A hand-carried inspection robot needs a cover for its top hatch, removable for the battery and carrying up to 4 kg of instruments. Take the hatch's centre on the deck as datum. The opening is 186 mm wide and 316 long in a hull 210 mm wide. A foam gasket, 198 × 328 mm outside, is squeezed to 2 mm under the cover. The hull's side walls have M4 threads 9 mm below the deck, 37 mm behind and 125 mm ahead of the datum. A cable gland with a 19 mm hexagon stands on the deck 178 mm ahead and 10 mm to the right, and is tightened in place. Lamp brackets begin 192 mm ahead. Two stiffening angles will be bonded under the ends. The robot works in splashing water, and one person lifts it, so weight counts. Build 150 a year.

The cover has to press evenly on soft foam, shed water and stay light. In 1.5 mm aluminium it weighs about 0.35 kg; the same sheet in steel would be 1.02 kg. A 4 kg load at the middle bends it by only about 1 mm over the 186 mm opening.

It is laser-cut with both long edges folded down 18 mm. These skirts stiffen it lengthwise, keep drips off the gasket and take the side screws, so no screw pierces the top. There is 0.5 mm between each skirt and the hull wall.

The screw holes are 4.5 mm and sit 0.25 mm high. The foam pushes the lid up until each hole's lower edge meets its screw, and that sets the squeeze.

At 356 mm long it covers the gasket and stops 4 mm short of the lamp brackets. A 25 mm wide notch at the front clears the gland's 21.9 mm corner circle at any angle, and ends 1.5 mm before the gasket.

The part in build123d (millimetres):

```python
"""Lid. x to the robot's right, y forward from the hull's rear wall, z up from the floor; the hatch's centre on the deck is at (0, 230, 167)."""

from build123d import *

CLEAR = {2: 2.4, 3: 3.4, 4: 4.5, 5: 5.5, 6: 6.6}
SHEET = BEND_R = 1.5  # every fold's inner radius is one thickness
HULL_W = 210
DECK = 167
WALL_X = HULL_W / 2
LID_Y, SKIRT, LID_PLAY = (62, 418), 18, 0.5
LID_NOTCH = 25  # clears the gland's hexagon at any angle
GASKET_T = 3
GASKET_SQUEEZE = 1
LID_TOP = DECK + GASKET_T - GASKET_SQUEEZE + SHEET
LID_X = WALL_X + LID_PLAY + SHEET
LID_SCREWS = [(193, 158), (355, 158)]
GLAND_AT = (10, 408)


def folded(points, plane, t=SHEET, rolled=()):
    """Section of a folded sheet. The points are its outer corners; the metal lies on their left. rolled: (corner, inner radius) of wider bends."""
    points = [Vector(p) for p in points]
    ways = [(b - a).normalized() for a, b in zip(points, points[1:])]
    lefts = [Vector(-w.Y, w.X) for w in ways]
    inner = [p + (a + b) * t / (1 + a.dot(b)) for p, a, b in zip(points, lefts[:1] + lefts, lefts + lefts[-1:])]
    with BuildSketch() as section:
        with BuildLine():
            Polyline(*points, *reversed(inner), close=True)
        make_face()
        for k in range(1, len(points) - 1):
            convex, r = ways[k - 1].cross(ways[k]).Z > 0, dict(rolled).get(k, t)
            fillet(section.vertices().sort_by_distance(points[k])[0], r + t * convex)
            fillet(section.vertices().sort_by_distance(inner[k])[0], r + t * (not convex))
    return plane * section.sketch


hem = LID_TOP - SKIRT
with BuildPart() as lid:
    extrude(folded([(LID_X, hem), (LID_X, LID_TOP), (-LID_X, LID_TOP), (-LID_X, hem)], Plane.XZ.offset(-LID_Y[0])), LID_Y[1] - LID_Y[0], dir=(0, 1, 0))
    with BuildSketch(Plane.YZ):
        with Locations(*[(y, z + (CLEAR[4] - 4) / 2) for y, z in LID_SCREWS]):  # the gasket holds each hole's lower edge against its screw
            Circle(CLEAR[4] / 2)
    extrude(amount=HULL_W, both=True, mode=Mode.SUBTRACT)
    with BuildSketch(Plane.XY.offset(LID_TOP)):
        SlotCenterPoint((GLAND_AT[0], LID_Y[1] + LID_NOTCH), GLAND_AT, LID_NOTCH)
    extrude(amount=-SHEET, mode=Mode.SUBTRACT)

result = lid.part
```
